This is the thumb latch that keeps a robot vacuum's bin in place. The bin slides in forward and is pulled out rearward.

Datum: level with the latch pocket's floor, straight below the middle of its front wall's top edge; y rearward, z up, mm. The pocket is 28 wide and 10.8 deep (y 0 to 10.8) at its top, up to a cover at z 26; its walls close in by 0.6 degrees each toward the floor. From z 8 upward it opens through the bin's rear wall, 22.8 wide; the wall's outside is at y 14.3. The cover is 2 thick, with a slot 16.6 wide from y 5.9 to 11.25. Above it the robot's shell has its lower edge at z 28.5 and its inner face at y 11.2 to 11.4.

A spring, 5 across and 24 long as fitted, stands at y 5 and pushes up with 2.5 N. If the mop snags, the wheels pull on the latch with 40 N. It must engage by itself. Stay within y 15.7. 50,000 a year.

The latch slides up and down in a plastic pocket for years without grease, so it is moulded in acetal. It is a hollow block, open below, with 0.2 to 0.5 mm of play at each side. The spring sits inside it on a short peg.

A nose 16 mm wide rises through the cover's slot to z 30.3 and overlaps the shell's edge by 1.8 mm on the inside. Its front slopes at about 31 degrees, so the bin can simply be pushed home. Its rear is upright and holds. Under 40 N the nose bears with 40 / (16 x 1.8) = 1.4 MPa, and the slot's front edge backs it close below.

The block's foot is at z 10.5 and can drop 2.5 mm to the ledge at z 8, which takes the nose 0.7 mm below the shell's edge. A lip 2 mm thick reaches y 15, about 0.7 proud of the rear wall, for the thumb.

The model, in build123d:

```python
"""Bin latch, drawn where it sits in the robot: the brief's datum is at x 0, y 158.3, z 36 here; the axes point the same way."""

from build123d import *

WALL = 2
DRAFT = 0.6
BODY_R = 174
BIN_TOP = 64
POCKET = (14, 158.3, 36)
LATCH_TRAVEL = 2.5
LATCH_SPRING = (5, 0.5, 24)  # outside, wire, fitted length


def rect(x0, x1, y0, y1, r=0):
    with BuildSketch() as sketch:
        with Locations(((x0 + x1) / 2, (y0 + y1) / 2)):
            Rectangle(abs(x1 - x0), abs(y1 - y0))
        if r:
            fillet(sketch.vertices(), r)
    return sketch.sketch


def disc(d, *places):
    with BuildSketch() as sketch:
        with Locations(*(places or [(0, 0)])):
            Circle(d / 2)
    return sketch.sketch


def outline(*points, r=0):
    area = sum(a[0] * b[1] - a[1] * b[0] for a, b in zip(points, points[1:] + points[:1]))
    with BuildSketch() as sketch:
        Polygon(*(points if area > 0 else points[::-1]), align=None)
        if r:
            fillet(sketch.vertices(), r)
    return sketch.sketch


def pad(profile, z0, z1, draft=DRAFT, on=Plane.XY, mode=Mode.ADD):
    """Extrudes a sketch from z0 to z1; it narrows on the way by the draft."""
    plane, way, solids = on.offset(z0), on.z_dir * (z1 - z0), []
    for face in profile.faces():
        solid = Solid.extrude(plane * face, way)
        if draft:
            sides = [f for f in solid.faces() if abs(f.normal_at().dot(on.z_dir)) < 0.5]
            solid = solid.draft(sides, Plane(plane.origin, z_dir=way), draft)
        solids.append(solid)
    add(solids, mode=mode)


def pocket(profile, z0, z1, draft=DRAFT, on=Plane.XY):
    pad(profile, z0, z1, draft, on, Mode.SUBTRACT)


def block(profile, z0, z1, on=Plane.XY):
    pad(profile, z0, z1, 0, on)


BIN_LIP = BIN_TOP - WALL
BIN_R = BODY_R - 1.9

half, y0, floor = POCKET
foot = floor + 8 + LATCH_TRAVEL
with BuildPart() as latch:
    pad(rect(-half + 0.35, half - 0.35, y0 + 0.35, BIN_R - 3.4) + rect(-half + 2.95, half - 2.95, 165, BIN_R - 0.6), foot, BIN_LIP)
    block(rect(-half + 3, half - 3, 168, BIN_R + 1.2), foot, foot + 2)
    pocket(rect(-half + 2.1, half - 2.1, y0 + 1.9, BIN_R - 5) + rect(-half + 4.7, half - 4.7, 165, BIN_R - 2.4), foot, floor + LATCH_SPRING[2])
    pad(disc(3.4, (0, y0 + 5)), floor + LATCH_SPRING[2], floor + LATCH_SPRING[2] - 4, 2)
    block(outline((164.5, BIN_LIP), (164.55, BIN_TOP), (168.3, BIN_TOP + 2.3), (169.25, BIN_TOP + 2.3), (169.3, BIN_LIP)), -8, 8, Plane.YZ)

result = latch.part
```
